A toy's eyes should wobble when its lid lands. Design the flexible stalk under each eye; we need 40,000 a year.

Datum: the centre of the stalk's base. Below is a 15 mm square face with a groove, 4 mm round with a 3 mm mouth, centred 2.2 mm deep. The stalk plugs into it and must come out again by hand. On top goes a PA6 cap of 14 mm diameter, joined for good. Its spigot is 8.5 mm across and 2 mm long, with a band of 8.8 mm over the first 0.8 mm below the cap. The cap's underside should sit 25 mm above the base.

The eye and its mount weigh about 6 g. Children will bend the stalk 20 degrees in any direction, often. The neighbouring stalk stands 40 mm away.

Bending equally in all directions calls for a coil. Moulding it together with its pin and end ring saves a steel spring and two joints.

The coil is 13.9 mm across outside and 8.6 mm inside, with a pitch of 5.8 mm. Between the 2.2 mm foot and the 2 mm ring lie 20.8 mm. The wire is 3.3 mm high at the bore and is joined to each of them until it has climbed clear, so about (20.8 - 3.3) / 5.8 = 3.0 turns are free, or 107 mm of wire. A bend of 20 degrees, 0.35 rad, spread over it strains the surface by about 0.35 x 1.66 / 107 = 0.54%, which PA6 should bear many times. The gaps between turns are about 2.5 mm at the bore, so the coil doesn't close on the inside of the bend.

The wire is flat inside, where a plain core forms it. Its flanks lean by 12 degrees, so that four mould quarters can draw out of the turns.

The ring's 8.6 mm bore guides the spigot. The 8.8 mm band melts into it in an ultrasonic weld, PA6 on PA6.

The model, in CadQuery:

```python
"""Eye spring. A moulded coil between a foot and a ring."""

from math import cos, radians, sin, sqrt, tan
import cadquery as cq

GRID = 15
GROOVE_AXIS = 2.2
PIN_D, PIN_NECK, PIN_H = 4.06, 2.9, 2.8  # the undercut holds the pin and friction its place; the moulds are cut steel-safe and tuned against gauges to 0.02
STALK_D = 14
STALK_BORE = 8.6
STALK_FOOT = 2.2
STALK_RING = 2
COIL_H = 25
COIL_WIRE, COIL_PITCH = 2.7, 5.8
COIL_FLANK = 12  # the coil is flat inside and its flanks lean by this angle


def lobe(plane, d, neck, depth):
    """Section of a pin, below a face at y = 0."""
    shoulder = sqrt((d / 2) ** 2 - (neck / 2) ** 2) - GROOVE_AXIS
    tip = sqrt((d / 2) ** 2 - (depth - GROOVE_AXIS) ** 2)
    return (
        cq.Workplane(plane)
        .moveTo(neck / 2, 0)
        .lineTo(neck / 2, shoulder)
        .threePointArc((d / 2, -GROOVE_AXIS), (tip, -depth))
        .lineTo(-tip, -depth)
        .threePointArc((-d / 2, -GROOVE_AXIS), (-neck / 2, shoulder))
        .lineTo(-neck / 2, 0)
        .close()
    )


def pin():
    """The mushroom pin, below a face at z = 0."""
    across = lobe("YZ", PIN_D, PIN_NECK, PIN_H).extrude(PIN_D, both=True)
    return lobe("XZ", PIN_D, PIN_NECK, PIN_H).extrude(PIN_D, both=True).intersect(across)


r, lean = (STALK_D - 0.1 - COIL_WIRE) / 2, radians(COIL_FLANK)
a, b = COIL_WIRE / 2 * sin(lean), COIL_WIRE / 2 * cos(lean)
root = STALK_BORE / 2 - 0.3
wide = b + (r + a - root) * tan(lean)
turn = (
    cq.Workplane("XZ")
    .moveTo(r + a, -b)
    .threePointArc((r + COIL_WIRE / 2, 0), (r + a, b))
    .lineTo(root, wide)
    .lineTo(root, -wide)
    .close()
    .sweep(cq.Wire.makeHelix(COIL_PITCH, COIL_PITCH, r), isFrenet=True)
    .rotate((0, 0, 0), (0, 0, 1), 20)
)

p = cq.Workplane("XY").circle(STALK_D / 2).extrude(STALK_FOOT)
p = p.union(cq.Workplane("XY", origin=(0, 0, COIL_H)).circle(STALK_D / 2).extrude(-STALK_RING))
for k in range(round(COIL_H / COIL_PITCH)):
    p = p.union(turn.translate((0, 0, 0.9 + k * COIL_PITCH)))
p = p.intersect(cq.Workplane("XY").box(2 * GRID, 2 * GRID, COIL_H, centered=(True, True, False)))
p = p.cut(cq.Workplane("XY", origin=(0, 0, STALK_FOOT - 0.5)).circle(STALK_BORE / 2).extrude(COIL_H))
p = p.union(pin())

result = p
```
